- When a player tilts a controller grip, this rod drives a water piston in the base.
- Datum: the centre of the grip's pin, which is 4.75 mm in diameter.
- The piston's pressure face is 27 mm from it.
- Bore: 12 mm. A pressed cap closes it, with a slot of 8.7 × 4.5 mm; the cap is threaded over the finished rod from the pin's end.
- At full inward tilt the cap's face comes to 4.2 mm from the datum and must not be touched.
- A given seal, 4.5 mm long, takes a head of 8.2 mm from 1.2 to 2.7 mm behind the pressure face, and a 6 mm neck.
- The cylinder rocks with the grip.
- Load: 96 N push if the figure is held, about 10 N pull.
- Wet. 100,000 a year.

Two limits set the eye. It must pass the cap's 8.7 mm slot during assembly, and stay within 4.2 mm of the pin's centre. An eye of 8.2 mm does both, with 0.1 mm left at full tilt. Its hole is 5 mm, for 0.25 mm of play, and it is 4 mm thick.

The blade is 8 mm high and 3.2 mm thick, so it nearly fills the slot's height and the cap guides it. As a pin-ended strut 27 mm long it would buckle near 650 N, well above 96 N. A single 11.75 mm land behind the seal centres the piston; with the cap as the second guide, more lands aren't needed.

Stresses are low: 96 N on the 8 × 3.2 mm blade is 3.8 MPa. ABS is enough and doesn't rust in water. The part is injection moulded, split at mid-thickness and drawn along the pin's axis, which also forms the hole.

CAD program (OpenSCAD, mm):

```openscad
// Base rod. The origin is the centre of the piston's pressure face; y runs to the pin's centre, 27 mm away, and x along the pin.

$fn = 96;
eps = 0.01;

WALL = 1.5;
GAP = 0.25;                     // running play, on a diameter or end to end
LARGE_PIVOT = 5;                // the eye's hole, for the grip's pin
LARGE_BORE = 12;
SEAL_LONG = 4.5;
HEAD_FROM = 1.2;                // the piston head inside the seal
HEAD_TO = 2.7;
HEAD_D = 8.2;
NECK_D = 6;
PISTON_LONG = 6;
ROD_HALF = 2;
BASE_EYE_D = 8.2;
BASE_ROD = 27;

high = BASE_EYE_D - 0.2;

// An extrusion along x to both sides of the parting plane, from a profile in y and z.
module twin(half) {
    rotate([90, 0, 90])
        linear_extrude(height = 2 * half, center = true)
            children();
}

// A solid of revolution round y through rows of [distance along it, diameter].
module spindle(rows) {
    rotate([-90, 0, 0])
        rotate_extrude()
            polygon(concat(
                [[0, rows[0][0]]],
                [for (row = rows) [row[1] / 2, row[0]]],
                [[0, rows[len(rows) - 1][0]]]
            ));
}

module piston_head(end) {
    spindle([
        [HEAD_FROM, HEAD_D - 0.6],
        [HEAD_FROM + 0.3, HEAD_D],
        [HEAD_TO, HEAD_D],
        [HEAD_TO, NECK_D],
        [end, NECK_D]
    ]);
}

// A round land on a rod; its faces are coned for draft.
module land(y, d, long = WALL) {
    spindle([
        [y, 3],
        [y + 0.15, d],
        [y + long - 0.15, d],
        [y + long, 3]
    ]);
}

// The head that the seal is stretched over, and the land behind it.
module piston() {
    piston_head(SEAL_LONG + 0.5);
    land(SEAL_LONG, LARGE_BORE - GAP);
}

difference() {
    union() {
        twin(ROD_HALF - 0.4)
            translate([PISTON_LONG - 0.5, -high / 2])
                square([BASE_ROD - PISTON_LONG + 0.5, high]);
        twin(ROD_HALF)
            translate([BASE_ROD, 0])
                circle(d = BASE_EYE_D);
        piston();
    }
    twin(ROD_HALF + eps)
        translate([BASE_ROD, 0])
            circle(d = LARGE_PIVOT);
}
```
